- The main structure of a 46 g toy quadcopter: it holds two front rotors and carries a folding rear pair.
- Datum: x forward from the front rotor line, y left, z up; duct rims at z = 35.
- Front rotors: axes (0, ±27.5), propellers 40 across, 0.18 N thrust each.
- Motors: 7 x 16.5, front face z = 29.5. A cup from below has three barbs to radius 5.1, catch faces z = 24.9. Each motor's two 0.6 mm leads end in a plug 3 wide, which comes up through the floor to the board.
- Grilles: hoop radius 21.7, three lugs to radius 23, 2.5 deep. Beside each lug a tongue to radius 22.25 snaps under a roof in the ring.
- Rear axle: 6 diameter, along y at x = −53.5, z = 32, dropped in from above. A spring detent presses from below on a cam at its middle, which reaches 4.05 from the axis. Rear ducts need radius 23.5 about y = ±27.5, and beyond y = ±23 room forward to x = −28.7 for a bulge.
- Circuit board: underside z = 32, screws at (−26.2, −17) and (−26.2, 12).
- Cover screws from below: x = −6.3, −35.5 and −61.3, y = 0. At the first two, 3.1 mm bosses of the cover come down to z = 31, and 3.1 mm spigots of the battery's bay rise to z = 29.3. The cover's nose comes down to z = 32.3.
- Battery: top z = 28.3. It slides in from the right and must stop at y = 21, where its contact slots open. Its plug, 6.5 x 5.4, hangs from the board at (−25.7, 18.3) and stands in the floor.
- Tail lamp: on the board at (−36.4, 6.5), shines down through the floor.
- Four 0.6 mm leads arrive from the axle and need strain relief.
- Falls from 1 m; 100,000 a year.

One ABS injection moulding joins both front ducts to the tray, so the rotor positions need no assembly. It is shaped for a straight-pull tool parted at the underside of rings and floor.

Each ring is 6.5 deep with a 43.6 bore, which leaves the propeller room. Two struts and a wider arm carry a cap that locates the motor's face. The arm has a 1.6 mm channel for the motor's leads. Three loops on the cap spring over the cup's barbs.

The tray's floor is 1 mm thick. In the tail two rails deepen to z = 25.6 under the axle, and their 6.2 mm saddles open upward so that the axle can be laid in. Between them a window lets a detent reach the axle from below. Ahead stands a fork 0.5 wide, open down to z = 32. The four 0.6 mm leads from the axle are pressed into it one over another, each squeezed by 0.1, so that it takes a pull before their plugs on the board do. Their column is 4 x 0.6 = 2.4 high and ends at z = 34.4, under the flared mouth, which begins at 34.6. A fork 1.1 wide, for two leads abreast, wouldn't grip them: round leads slip out of line, and staggered, all four need a height of only 0.6 + 3 x 0.33 = 1.6, so that they would lie loose even in a depth of 2.3.

Posts set the board at z = 32, and two of them are also seats for the cover's bosses.

The part in build123d (millimetres):

```python
"""Frame. The two front ducts and the tray between all four, with the fold's saddles in its tail."""

from functools import cache
from math import copysign, radians, tan
from build123d import *

SIDES = (-1, 1)  # right, left
ROTOR_Y = 27.5
RIM_Z = 35
FOLD_X, FOLD_Z = -53.5, 32
WALL = 1.0
DRAFT, LEAST_DRAFT = 0.8, 0.55
PLAY = 0.1  # least clearance between mouldings
DUCT_R, DUCT_BORE_R, DUCT_DEPTH = 23, 21.8, 6.5
BULGE_R, BULGE_ARC, BULGE_LEAD = 24.3, 24, 3
POCKET_R, ROOF = 23.15, 1.1
FRONT_CLOCK = 65
FRONT_ARM = 128
CAP_R, CAP_TOP, CAP_BOTTOM, CAP_HOLE_R = 4.8, -4.5, -7, 2.4
LOOP_W, LOOP_SLOT, LOOP_IN, LOOP_R = 4.6, 2, 4.65, 5.9
LOOP_BAR, LOOP_END = -10.2, -11.5
STRUT_W = 2.2
ROOT_R = 3.9
ROOT_TOP = -5.8
ROOT_Z = -8.8
LEG_ARC = 36
STRUT_SIDE = [(22.4, -4.6), (22.4, -DUCT_DEPTH), (17, -DUCT_DEPTH), (12, -8), (CAP_R + 0.1, ROOT_Z), (ROOT_R, ROOT_Z), (ROOT_R, ROOT_TOP)]
ARM_W, CHANNEL_W = 3.7, 1.6
ARM_WINDOW, ARM_HOOK_Z = (7.6, 10.6), -9.7
HOOP_H = 2.5
LUG_ARC, TONGUE_ARC = (-6.5, 2.5), (2.5, 6.5)
MOTOR_D = 7
MOTOR_TOP = CAP_TOP - WALL
FLOOR_Z = RIM_Z - DUCT_DEPTH
DECK_Z = FLOOR_Z + WALL
SWING_R = 23.5  # room that a rear duct needs to turn
TAIL_HALF = ROTOR_Y - SWING_R
NOSE_X, TAIL_X, WING_Y = 5.6, -63.8, 29
NOSE_SEAT_Z = 32.3
BULGE_ROOM_X, BULGE_ROOM_Y = -28.7, 23
SADDLE_D = 6.2
SADDLE_Y = 2.4
SADDLE_FOOT = 25.6
RAIL_X, RAIL_FLAT = (-62.5, -42), 6  # the tail's side walls run on below the floor, deepest under the axle
TAIL_RIB_X, TAIL_RIB_Y = (-49, -34), (2, 3.2)
FORK_X, FORK_W, FORK_Z = (-45.5, -44.3), 0.5, 32  # a fork pinches the four rear leads, one over another
CREST_R = 4.05
PILOT_D = 1.1
CLEAR_D = 1.6
BOSS_D = 3.1
BODY_SCREWS = [(-6.3, 0), (-35.5, 0)]
TAIL_SCREW = (-61.3, 0)
POST_D, POST_SEAT_Z, SPIGOT_H = 5, 31, 0.8  # the cover's bosses enter the two posts from above and the battery bay's spigots from below
BOARD_SCREWS = [(-26.2, -17), (-26.2, 12)]
BOARD_Z = 32
TAIL_LAMP = (-36.4, 6.5)
LAMP_HOLE_D = 2.6
NOSE_INSIDE_X = 1.2
PACK_Y = 21
PLUG_X = -25.7
PLUG_Y = 18.3
PLUG = (6.5, 5.4)
END_STOP = (6, 1.3, 5)  # the rib under the left wing that stops the battery and covers its slots
PLUG_WAY_R, PLUG_WAY_W = 26.1, 3.8  # the motor plugs' way up through the floor: its reach from the rotor's axis, and its width


def lean(height, angle=DRAFT):
    return height * tan(radians(angle))


def block(xs, ys, zs, taper=0.0):
    """A box between limits, drafted from the first of zs toward the second."""
    with BuildPart() as part:
        with BuildSketch(Plane.XY.offset(zs[0])):
            with Locations((sum(xs) / 2, sum(ys) / 2)):
                Rectangle(abs(xs[1] - xs[0]), abs(ys[1] - ys[0]))
        extrude(amount=zs[1] - zs[0], taper=taper)
    return part.part


def turned(profile, arc=(0, 360)):
    """An (r, z) outline revolved about z."""
    with BuildPart() as part:
        with BuildSketch(Plane.XZ.rotated((0, 0, arc[0]))):
            Polygon(*profile, align=None)
        revolve(axis=Axis.Z, revolution_arc=arc[1] - arc[0])
    return part.part


def sector(radii, zs, arc):
    return turned([(radii[0], zs[0]), (radii[1], zs[0]), (radii[1], zs[1]), (radii[0], zs[1])], arc)


def post(d, zs, taper=DRAFT):
    """A round post or hole, d across at the first of zs."""
    return turned([(0, zs[0]), (d / 2, zs[0]), (d / 2 - lean(abs(zs[1] - zs[0]), taper), zs[1]), (0, zs[1])])


def plate(side_view, width, y=0.0):
    """An (x, z) outline, width thick about y."""
    with BuildPart() as part:
        with BuildSketch(Plane.XZ.offset(-y)):
            Polygon(*side_view, align=None)
        extrude(amount=width / 2, both=True)
    return part.part


def pilot(mouth, end):
    """A screw's pilot hole, with a lead-in at its mouth."""
    r, way, cone = PILOT_D / 2, copysign(0.25, end - mouth), lean(abs(end - mouth) / 2, LEAST_DRAFT)
    return turned([(0, mouth), (r + 0.25, mouth), (r + cone, mouth + way), (r - cone, end), (0, end)])


def seat(mouth, floor):
    """The chamfered hole that takes a boss of the cover or a spigot of the battery's bay."""
    r, way = (BOSS_D + PLAY) / 2 + 0.02, copysign(0.25, floor - mouth)
    return turned([(0, mouth), (r + 0.25, mouth), (r, mouth + way), (r, floor), (0, floor)])


def span(half, about=0.0):
    return (about - half, about + half)


def thirds(first):
    return [Rot(0, 0, first + 120 * k) for k in range(3)]


@cache
def bulge():
    """The swelling of a duct's wall round one grille lug."""
    with BuildPart() as part:
        with BuildSketch(Plane.XY.offset(-DUCT_DEPTH)) as plan:
            Circle(BULGE_R)
            Circle(DUCT_BORE_R + 0.4, mode=Mode.SUBTRACT)
            reach = lean(30, BULGE_ARC / 2)
            Polygon((0, 0), (30, -reach), (30, reach), align=None, mode=Mode.INTERSECT)
            fillet(plan.vertices().sort_by(Axis.X)[-2:], 0.9)
        extrude(amount=DUCT_DEPTH, taper=DRAFT)
    return part.part


def tongue_slot():
    with BuildPart() as part:
        with BuildSketch(Plane.XY.offset(-ROOF).rotated((0, 0, sum(TONGUE_ARC) / 2))):
            with Locations((DUCT_BORE_R + 0.15, 0)):
                Rectangle(1.4, lean(DUCT_R, TONGUE_ARC[1] - TONGUE_ARC[0] + 0.5))
        extrude(amount=-DUCT_DEPTH, taper=-DRAFT)
    return part.part


@cache
def lug_pocket():
    """Room for a lug from above, and for its tongue under a roof from below."""
    with BuildPart() as part:
        add(sector((DUCT_BORE_R - 0.4, POCKET_R), (-HOOP_H, 1), (LUG_ARC[0] - 0.25, LUG_ARC[1] + 0.25)))
        add(tongue_slot())
    return part.part


def loop_window():
    return block((LOOP_IN - 0.05, LOOP_R + 1), span(LOOP_SLOT / 2), (LOOP_BAR, 0), -DRAFT)


def loop_relief():
    """The gap in the cap's skirt behind a loop, which lets it bend from the roof down."""
    return block((2, LOOP_IN), span(LOOP_W / 2), (MOTOR_TOP, CAP_BOTTOM - 0.5), -DRAFT)


def cap_leg(foot):
    """The cap's skirt, drawn down behind a strut; it leads the motor in."""
    bore, top, slim = (MOTOR_D + PLAY) / 2 + 0.01, CAP_BOTTOM + 0.2, lean(CAP_BOTTOM + 0.2 - foot, LEAST_DRAFT + 0.1)
    return turned([(bore, top), (CAP_R - 0.1, top), (CAP_R - 0.1 - slim, foot - 0.1), (bore + 0.3, foot - 0.1), (bore + slim, foot + 0.3)], span(LEG_ARC / 2))


@cache
def motor_cap(arm_foot=ROOT_Z):
    """The cap that takes a motor's head, with three legs, and three loops for its cup; the arm lies along x."""
    bore = (MOTOR_D + PLAY) / 2
    with BuildPart() as part:
        add(turned([(CAP_HOLE_R, CAP_TOP), (CAP_R, CAP_TOP), (CAP_R, CAP_BOTTOM), (bore, CAP_BOTTOM), (bore, MOTOR_TOP), (CAP_HOLE_R, MOTOR_TOP)]))
        fillet(part.edges().group_by(Axis.Z)[-1].sort_by(SortBy.RADIUS)[-1], 0.5)
        add([turn * cap_leg(foot) for turn, foot in zip(thirds(0), (arm_foot, ROOT_Z, ROOT_Z))])
        waist, top, slim = -DUCT_DEPTH, CAP_TOP - 0.1, lean(-DUCT_DEPTH - LOOP_END, 1)
        side = [(3.5, top), (LOOP_R - 0.8, top), (LOOP_R, top - 1), (LOOP_R, waist), (LOOP_R - slim, LOOP_END), (LOOP_IN + 0.25, LOOP_END), (LOOP_IN + 0.05, LOOP_END + 0.4), (LOOP_IN, MOTOR_TOP), (3.5, MOTOR_TOP)]
        front = [(LOOP_W / 2, 0), (LOOP_W / 2, waist), (LOOP_W / 2 - slim, LOOP_END - 0.1)]
        outline = Rot(0, 0, 90) * plate(front + [(-y, z) for y, z in front[::-1]], 4 * LOOP_R)
        loop = plate(side, LOOP_W + 1) & outline
        add([turn * loop_relief() for turn in thirds(60)], mode=Mode.SUBTRACT)
        add([turn * loop for turn in thirds(60)])
        add([turn * loop_window() for turn in thirds(60)], mode=Mode.SUBTRACT)
    return part.part


def duct(clock, side):
    """A ring with three bulges, about its own axis; lug pockets are cut last."""
    d = lean(DUCT_DEPTH)
    with BuildPart() as part:
        add(turned([(DUCT_BORE_R - d, -DUCT_DEPTH), (DUCT_R, -DUCT_DEPTH), (DUCT_R - d, 0), (DUCT_BORE_R + 0.15, 0), (DUCT_BORE_R, -0.25)]))
        add([turn * bulge() for turn in thirds(-side * clock)])
    return part.part


def arm_window():
    return block(ARM_WINDOW, span(CHANNEL_W / 2 - 0.02), (ARM_HOOK_Z, -4), -DRAFT)


@cache
def front_arm():
    """The wide strut that leads to the body: a channel for the leads, with a hook under its window."""
    with BuildPart() as part:
        add(plate(STRUT_SIDE, ARM_W))
        add(block(ARM_WINDOW, (-0.5, ARM_W / 2), (-7.5, ARM_HOOK_Z - WALL), DRAFT))
        add(arm_channel(), mode=Mode.SUBTRACT)
        add(arm_window(), mode=Mode.SUBTRACT)
    return part.part


@cache
def arm_channel():
    (x0, z0), (x1, z1), start = STRUT_SIDE[-1], STRUT_SIDE[0], CAP_R + 0.3
    roof = lambda x: z0 + (z1 - z0) * (x - x0) / (x1 - x0) - 0.95
    return plate([(start, roof(start)), (DUCT_R + 1, roof(DUCT_R + 1)), (DUCT_R + 1, -9), (start, -9)], CHANNEL_W)


def front_duct(side):
    with BuildPart() as part:
        add(duct(FRONT_CLOCK + BULGE_LEAD, side))
        arm, *struts = thirds(-side * FRONT_ARM)
        add([arm * motor_cap(), arm * (front_arm() if side > 0 else mirror(front_arm(), Plane.XZ, mode=Mode.PRIVATE))])
        add([turn * plate(STRUT_SIDE, STRUT_W) for turn in struts])
    return part.part


def between_ducts(xs, half, front_r, rear_r, z=0.0, bulge_room=None):
    """The cross-shaped plan that the four ducts leave free."""
    with BuildSketch(Plane.XY.offset(z)) as plan:
        with Locations((sum(xs) / 2, 0)):
            Rectangle(xs[1] - xs[0], 2 * half)
        with Locations(*[(0, side * ROTOR_Y) for side in SIDES]):
            Circle(front_r, mode=Mode.SUBTRACT)
        with Locations(*[(FOLD_X - 20, side * ROTOR_Y) for side in SIDES]):
            SlotCenterToCenter(40, 2 * rear_r, mode=Mode.SUBTRACT)
        if bulge_room is not None:
            with Locations(*[(BULGE_ROOM_X + bulge_room - 5, side * (BULGE_ROOM_Y - bulge_room + 5)) for side in SIDES]):
                Rectangle(10, 10, mode=Mode.SUBTRACT)
    return plan.sketch


with BuildPart() as tray:
    extrude(between_ducts((TAIL_X, NOSE_X), WING_Y, DUCT_BORE_R + 0.5, SWING_R, FLOOR_Z, 0), amount=DUCT_DEPTH, taper=DRAFT)
    add(block((NOSE_INSIDE_X - 0.2, NOSE_X + 1), span(8), (NOSE_SEAT_Z, RIM_Z + 1)), mode=Mode.SUBTRACT)
    add(Pos(NOSE_X + 5.3, 0) * post(12, (FLOOR_Z - 1, RIM_Z), -DRAFT), mode=Mode.SUBTRACT)
with BuildPart() as room:
    extrude(between_ducts((TAIL_X + 1.2, NOSE_INSIDE_X), WING_Y - WALL, DUCT_R - 0.05, SWING_R + WALL, RIM_Z + 0.01, WALL), amount=DECK_Z - RIM_Z - 0.01, taper=DRAFT)
    add([block((TAIL_X, TAIL_RIB_X[0] + 0.8), (side * SADDLE_Y, side * 8), (FLOOR_Z, RIM_Z + 1), DRAFT) for side in SIDES], mode=Mode.SUBTRACT)
with BuildPart() as part:
    add(tray.part)
    add(room.part, mode=Mode.SUBTRACT)
    for side in SIDES:
        place = Pos(0, side * ROTOR_Y, RIM_Z)
        add(place * front_duct(side))
        add([place * turn * lug_pocket() for turn in thirds(-side * FRONT_CLOCK)], mode=Mode.SUBTRACT)
        arm = place * Rot(0, 0, -side * FRONT_ARM)
        add(arm * (arm_channel() & block((20, 30), span(2), (-7, 0))), mode=Mode.SUBTRACT)
        add(arm * block((DUCT_R + 0.1, PLUG_WAY_R), span(PLUG_WAY_W / 2), (-7, -4)), mode=Mode.SUBTRACT)
    # the tail: two deep rails with the axle's saddles, open upward, and between them a window for the cam
    rail = [(RAIL_X[0], FLOOR_Z), *((x, SADDLE_FOOT) for x in span(RAIL_FLAT / 2, FOLD_X)), (RAIL_X[1], FLOOR_Z)]
    add([plate(rail, TAIL_HALF - SADDLE_Y, side * (TAIL_HALF + SADDLE_Y) / 2) for side in SIDES])
    add([block(TAIL_RIB_X, [side * y for y in TAIL_RIB_Y], (DECK_Z, BOARD_Z), DRAFT) for side in SIDES])
    with BuildSketch(Plane.XZ):
        with Locations((FOLD_X, FOLD_Z)):
            Circle(SADDLE_D / 2)
            Polygon((-SADDLE_D / 2, 0), (SADDLE_D / 2, 0), (SADDLE_D / 2 + 0.05, 2.6), (SADDLE_D / 2 + 0.45, 3.1), (-SADDLE_D / 2 - 0.45, 3.1), (-SADDLE_D / 2 - 0.05, 2.6), align=None)
    extrude(amount=TAIL_HALF + 0.3, both=True, mode=Mode.SUBTRACT)
    add(block(span(CREST_R - 0.3, FOLD_X), span(SADDLE_Y), (FLOOR_Z - 0.1, DECK_Z + 0.2)), mode=Mode.SUBTRACT)
    # the cross wall with the fork for the rear leads
    add(block(FORK_X, span(TAIL_HALF + 0.9), (DECK_Z, RIM_Z), DRAFT))
    mouth = [(FORK_W / 2, FORK_Z), (FORK_W / 2, RIM_Z - 0.4), (FORK_W / 2 + 0.5, RIM_Z + 0.1)]
    add(Pos(sum(FORK_X) / 2, 0) * Rot(0, 0, 90) * plate(mouth + [(-y, z) for y, z in mouth[::-1]], 2), mode=Mode.SUBTRACT)
    # the board lies on all four posts and the tail's ribs
    for at in BOARD_SCREWS:
        add(Pos(*at) * post(BOSS_D + 0.1, (DECK_Z - 0.1, BOARD_Z)))
        add(Pos(*at) * pilot(BOARD_Z, FLOOR_Z - 1), mode=Mode.SUBTRACT)
    for at in BODY_SCREWS:
        add(Pos(*at) * post(POST_D, (DECK_Z - 0.1, BOARD_Z)))
        add([Pos(*at) * hole for hole in (seat(BOARD_Z, POST_SEAT_Z), seat(FLOOR_Z, FLOOR_Z + SPIGOT_H + PLAY), post(CLEAR_D, (FLOOR_Z, BOARD_Z), 0))], mode=Mode.SUBTRACT)
    add([Pos(*TAIL_SCREW) * post(BOSS_D + 0.5, (DECK_Z - 0.1, RIM_Z)), block((TAIL_X + 0.6, TAIL_SCREW[0] + WALL / 2), span(SADDLE_Y + 0.5), (DECK_Z, RIM_Z), DRAFT)])
    add(Pos(*TAIL_SCREW) * post(CLEAR_D, (FLOOR_Z - 0.1, RIM_Z), -DRAFT), mode=Mode.SUBTRACT)
    # the window that holds the battery plug, the tail lamp's hole, and the battery's stop
    add(block(span(PLUG[0] / 2 + PLAY, PLUG_X), span(PLUG[1] / 2 + PLAY, PLUG_Y), (FLOOR_Z - 0.1, DECK_Z + 0.1)), mode=Mode.SUBTRACT)
    add(Pos(*TAIL_LAMP) * post(LAMP_HOLE_D, (FLOOR_Z - 0.1, DECK_Z + 0.1), 0), mode=Mode.SUBTRACT)
    add(block(span(END_STOP[0] / 2, PLUG_X + 0.2), (PACK_Y, PACK_Y + END_STOP[1]), (FLOOR_Z, FLOOR_Z - END_STOP[2]), DRAFT))

result = part.part
```
